In a drone's folding landing leg, a servo turns this crank, and a link passes its motion to the leg. Angles are taken at the crank's axis from the horizontal toward the leg, upward positive.

- Shaft: 6 mm, fixed by a 2 mm cross pin; up to 0.6 N m.
- Link: 3 mm thick, 4.5 mm wide, 7 mm eye, on a 3 mm pin 10.5 mm from the axis.
- Leg up: pin at -133 degrees; the link runs back under the shaft at +14 degrees, its centreline 5.6 mm from the axis.
- Leg down: pin at +12 degrees, link at +4 degrees, 475 N along it in a hard landing.
- Room between the bush flanges is 12 mm.
- A spring plunger's 2.5 mm ball presses at 180 degrees, 9 mm from the axis, and must hold the leg-down position.
- Damp conditions. 100 pieces a year.

The link has to pass close under the shaft when the leg is up, so the crank straddles it instead of standing beside it. That also holds the pin at both ends: 475 N on two 4.2 mm cheeks and a 3 mm pin is 19 MPa, low for 6061-T6.

The slot is 3.4 mm wide for the 3 mm link. Its floor lies 1.8 mm from the axis. The eye comes within 2.06 mm there, so it clears by about 0.26 mm. The slot faces 58 degrees away from the arm, square to the link in the leg-up position.

The body is an 18 mm disc, 11.8 mm wide for the 12 mm gap, and its rim is the plunger's track. A notch 0.5 mm deep sits 3 degrees past the leg-down position, so the ball keeps drawing the crank toward its stop. The cross pin's hole runs through the middle of one cheek, clear of the slot. Profile and bores are milled from one side, then the slot with the piece on edge.

The model, in CadQuery:

```python
"""Crank. Straddles the link, in a slot that opens toward +x, which lies at -75 degrees when the leg is up; the plunger's ball runs on its rim."""

import math
import cadquery as cq

lead_in = 0.3
dowel_press = 0.02
pivot_x = 160
pivot_z = -30
leg_raised, leg_swing = 10, 85
servo_x = 126
servo_z = -22
crank_radius, crank_rim, crank_width, crank_lean, crank_floor = 10.5, 9, 11.8, 58, 1.8  # the arm leans away from the slot's direction
crank_bushes = ((8, 10, 5.5, 15), (6, 8, 7, 12))
cross_pin_d = 2
rocker_radius = 14
rocker_angle = 135
eye_d = 7
clevis = 3.4
link_pin_d = 3
over_centre = 6
detent_lead, detent_d, detent_depth = 3, 3, 0.5  # the notch lies so many degrees past the lock, and draws the link onto its stop


def polar(radius, angle):
    return radius * math.cos(math.radians(angle)), radius * math.sin(math.radians(angle))


def rocker_pin(leg_angle):
    dx, dz = polar(rocker_radius, leg_angle + rocker_angle)
    return pivot_x + dx, pivot_z + dz


rocker_down = rocker_pin(leg_raised - leg_swing)
crank_locked = math.degrees(math.atan2(rocker_down[1] - servo_z, rocker_down[0] - servo_x)) + over_centre
link_pin_seat, shaft_bore, cross_pin_z = link_pin_d - dowel_press, crank_bushes[1][0], (clevis + crank_width) / 4
detent_at = polar(crank_rim + detent_d / 2 - detent_depth, 180 - crank_locked - detent_lead - crank_lean)


def clevis_slot(floor):
    """The link's slot, seen along x."""
    return cq.Workplane("YZ").workplane(offset=floor).rect(40, clevis).extrude(crank_radius)


def crank_blank():
    arm = (
        cq.Workplane("XY")
        .transformed(rotate=(0, 0, -crank_lean))
        .center(crank_radius / 2, 0)
        .slot2D(crank_radius + eye_d, eye_d)
        .extrude(crank_width / 2, both=True)
    )
    return (
        cq.Workplane("XY")
        .circle(crank_rim)
        .extrude(crank_width / 2, both=True)
        .union(arm)
        .edges("|Z")
        .filter(lambda e: abs(math.hypot(e.Center().x, e.Center().y) - crank_rim) < 0.01 and e.Center().y < -1)
        .fillet(3.2)
    )


crank = (
    crank_blank()
    .faces(">Z")
    .workplane(origin=(0, 0, 0))
    .hole(shaft_bore)
    .pushPoints([polar(crank_radius, -crank_lean)])
    .hole(link_pin_seat)
    .pushPoints([detent_at])
    .hole(detent_d)
)

# the full circles on top are the shaft's bore and the link pin's seat
crank = crank.faces(">Z").edges("%CIRCLE").filter(lambda e: e.IsClosed()).chamfer(lead_in)

cross_pin = (
    cq.Workplane("YZ")
    .center(0, cross_pin_z)
    .circle(cross_pin_d / 2)
    .extrude(crank_rim + 1, both=True)
)

result = crank.cut(clevis_slot(crank_floor)).cut(cross_pin)
```
